This is the turning platform on which a warehouse robot carries a 1,000 kg rack, 1,500 a year. From its centre, it sits on a slewing ring with sixteen M8 threads on a 400 mm circle, a 372 mm bore to centre on and gear teeth out to 438 mm; a camera looks up through the middle and needs 150 mm, a switch target screws in (M6) 110 mm off centre, and a screwdriver must reach cover screws below at (±95, ±280) in any quarter-turn position. The rack may bear only on the two ends, with up to 6.0 kN on one of them as far as 450 mm out, the whole must turn inside a 1,190 mm circle, and light weight counts.

The platform is wide, loaded at its rim and held at a ring in the middle, so it needs depth near the ring and little mass outside. I use 15 mm 6061-T6 plate, 950 x 760 mm with bowed ends, cut by laser and pocketed on a router.

It stays solid out to 320 mm radius. At the ring's edge, 220 mm out, an end load bends it with 6.0 kN x 230 mm = 1,380 N m. The 464 mm of solid width alone gives 1,380,000 / 17,400 = 79 MPa. Farther out, pockets 9 mm deep leave a 6 mm skin on 16 radial ribs, 30 mm wide, and save about 6 kg.

A seat 2 mm deep leaves a disc of 371.8 mm that centres in the ring. Screws are countersunk, so no head stands up under the rack. Eight 16 mm holes repeat the four access points at each quarter turn. Outer edges have 1 mm chamfers.

The model, in CadQuery:

```python
"""Deck."""

from math import asin, atan2, cos, degrees, hypot, radians, sin

import cadquery as cq

CORNER_R, CORNER_FLAT = 70, 5
EDGE_BREAK = 0.5  # on cut edges that a hand meets
HOOD_BOW_R = 800
COVER_SCREW_X = (95, 305)
COVER_SCREW_Y = 280
DECK_X = 475
DECK_Y = 380
DECK_T = 15
DECK_HOLE = 150
DECK_CHAMFER = 1
DECK_HUB_R = 320
DECK_RIBS = 16
DECK_RIB_W = 30
DECK_RIM = 14
DECK_POCKET = 9
DECK_POCKET_R = 12
DECK_REGISTER = 2
ACCESS_HOLE = 16
MODULE = 3
RING_TEETH = 144
RACE_D = 372
OUTER_CIRCLE = 400
RING_TIP_R = MODULE * (RING_TEETH + 2) / 2
ZERO_Y = 110
CLEAR = {3: 3.4, 4: 4.5, 5: 5.5, 6: 6.6, 8: 9, 10: 11}
FAR = 2000


def polar(r, angle, x=0, y=0):
    return (x + r * cos(radians(angle)), y + r * sin(radians(angle)))


def deck_outline(inset=0):
    """The outline from above, set in by inset: straight sides, round corners and bowed ends."""
    bow, corner = HOOD_BOW_R, CORNER_R
    angle = degrees(asin((DECK_Y - corner) / hypot(bow - corner, CORNER_FLAT)) - atan2(CORNER_FLAT, bow - corner))
    a = polar(bow - inset, angle, DECK_X - bow)
    b = polar(CORNER_FLAT, angle + 90, *a)
    center = polar(inset - corner, angle, *b)
    mid = polar(corner - inset, (angle + 90) / 2, *center)
    c = (center[0], DECK_Y - inset)
    outline = cq.Workplane("XY").moveTo(c[0], -c[1])
    for s in (1, -1):
        outline = (
            outline.threePointArc((s * mid[0], -s * mid[1]), (s * b[0], -s * b[1]))
            .lineTo(s * a[0], -s * a[1])
            .threePointArc((s * (DECK_X - inset), 0), (s * a[0], s * a[1]))
            .lineTo(s * b[0], s * b[1])
            .threePointArc((s * mid[0], s * mid[1]), (s * c[0], s * c[1]))
            .lineTo(-s * c[0], s * c[1])
        )
    return outline.close()


def deck_pockets():
    """Between the radial ribs of the underside."""
    pockets = deck_outline(DECK_RIM).extrude(DECK_POCKET)
    pockets = pockets.cut(cq.Workplane("XY").circle(DECK_HUB_R).extrude(DECK_POCKET))
    rib = cq.Workplane("XY").box(FAR, DECK_RIB_W, 4 * DECK_POCKET)
    for k in range(DECK_RIBS // 2):  # each bar makes two opposite ribs
        pockets = pockets.cut(rib.rotate((0, 0, 0), (0, 0, 1), 360 * k / DECK_RIBS))
    wires = [face.outerWire() for face in pockets.faces("<Z").vals()]
    return (
        cq.Workplane("XY")
        .newObject(wires)
        .toPending()
        .offset2D(-DECK_POCKET_R)
        .offset2D(DECK_POCKET_R)
        .extrude(DECK_POCKET)
    )


deck = deck_outline().extrude(DECK_T)
deck = deck.cut(cq.Workplane("XY").circle(DECK_HOLE / 2).extrude(DECK_T))
deck = deck.faces("<Z or >Z").edges().chamfer(DECK_CHAMFER)

deck = (
    deck.faces(">Z")
    .workplane(origin=(0, 0, DECK_T))
    # over the cover screws at each quarter turn
    .rarray(2 * COVER_SCREW_X[0], 2 * COVER_SCREW_Y, 2, 2)
    .hole(ACCESS_HOLE)
    .rarray(2 * COVER_SCREW_Y, 2 * COVER_SCREW_X[0], 2, 2)
    .hole(ACCESS_HOLE)
)
deck = deck.cut(deck_pockets())

mouths = [
    wire
    for face in deck.faces("<Z or >Z").vals()
    for wire in face.innerWires()
    if wire.Center().Length > DECK_HOLE
]
deck = deck.newObject([edge for wire in mouths for edge in wire.Edges()]).chamfer(EDGE_BREAK)  # pockets and access holes

# the gear ring's seat and pilot
seat = cq.Workplane("XY").circle(RING_TIP_R + 1).circle(RACE_D / 2 - 0.1).extrude(DECK_REGISTER)
deck = deck.cut(seat)

deck = (
    deck.faces(">Z")
    .workplane(origin=(0, 0, DECK_T))
    .polarArray(OUTER_CIRCLE / 2, 0, 360, 16)
    .cskHole(CLEAR[8], 18, 90)
    .pushPoints([(0, -ZERO_Y)])  # M6 for the zero switch's target
    .hole(6)
)

result = deck
```
